Please design the door panel for an overhead control cabinet, 90 a year. Three hang side by side at 1,065 mm pitch and swing down on hinges at the bottom edge.

Heights are from the cabinet floor's underside; the door may reach from 1 to 520 mm. From the cabinet's front plane it may stand out 18 mm. A foam seal, 22 mm thick when free, is glued inside along the edges and should be squeezed by about 30% against that plane.

Two hinge leaves, 30 mm wide, are welded to the bottom edge, centred within 390 mm of mid-length. A recessed pull with a latch snaps into 1.5 mm sheet, at mid-length and 480 mm up; it needs a cut-out 125 mm long and 24 mm high. Stiffening tubes are welded inside later. It is lifted by hand, so keep it light.

The pull needs 1.5 mm sheet, so the panel is 1.5 mm DC01. It measures 1,062 x 516 mm, which leaves 3 mm between neighbours, and weighs about 7 kg.

All four edges are folded back 16 mm. They stiffen the rim, hide the seal and give the hinge leaves a flange to be welded to. The flanges stop 1 mm short of the cabinet, so the seal touches first. Between panel and cabinet that leaves 17 - 1.5 = 15.5 mm for a 22 mm seal, a squeeze of 30%.

The flanges nearly meet at the corners without being joined, so the blank is simple to cut and fold. An inside radius of 3 mm softens the edges that hands touch. The cut-out for the pull is lasered with the blank. Hinges and tubes are welded on before powder coating.

The part in OpenSCAD (millimetres):

```openscad
// Door, drawn lying with its outer face up, at z = 0. The cabinet is toward -z and the door's top edge toward -x.
//
// The origin is the middle of the outer face, 259 above the underside of the cabinet's floor when the door is shut.
// Sizes that end in _Z are heights above the ground, where that underside is at 1265.

$fn = 96;
eps = 0.01;

THIN = 1.5;
TRAY_R = 3;
CABINET_Z = 1265;
DOOR_L = 1062;
DOOR_T = 16;
DOOR_TOP_Z = 1782;
DOOR_LOW_Z = CABINET_Z + 1;
DOOR_H = DOOR_TOP_Z - DOOR_LOW_Z;
DOOR_Z = (DOOR_TOP_Z + DOOR_LOW_Z) / 2;
PULL_CUT = [24, 125];
PULL_Z = 1745;

module windows(points, size, radius, depth) {
    for (point = points)
        translate([point[0], point[1], -depth - eps])
            linear_extrude(2 * (depth + eps))
                offset(r = radius)
                    square([size[0] - 2 * radius, size[1] - 2 * radius], center = true);
}

// A rectangle from low to top, with its two upper corners rounded.
module arch(across, low, top, radius) {
    hull() {
        for (side = [-1, 1])
            translate([side * (across / 2 - radius), top - radius])
                circle(radius);
        translate([-across / 2, low])
            square([across, top - radius - low]);
    }
}

// The section of a folded sheet, with its outer face at the top; radius is that of the inside of the bends.
module folded(across, depth, thickness, radius) {
    difference() {
        arch(across, -depth, 0, radius + thickness);
        arch(across - 2 * thickness, -depth - eps, -thickness, radius);
    }
}

// A sheet with four flanges folded down from its top face at z = 0; the flanges nearly meet at the corners.
module tray(length, width, depth, thickness) {
    gap = thickness + TRAY_R;

    rotate([90, 0, 0])
        linear_extrude(width - 2 * gap, center = true)
            folded(length, depth, thickness, TRAY_R);
    rotate([90, 0, 90])
        linear_extrude(length - 2 * gap, center = true)
            folded(width, depth, thickness, TRAY_R);
}

difference() {
    tray(DOOR_H, DOOR_L, DOOR_T, THIN);
    windows([[DOOR_Z - PULL_Z, 0]], PULL_CUT, 2, THIN);
}
```
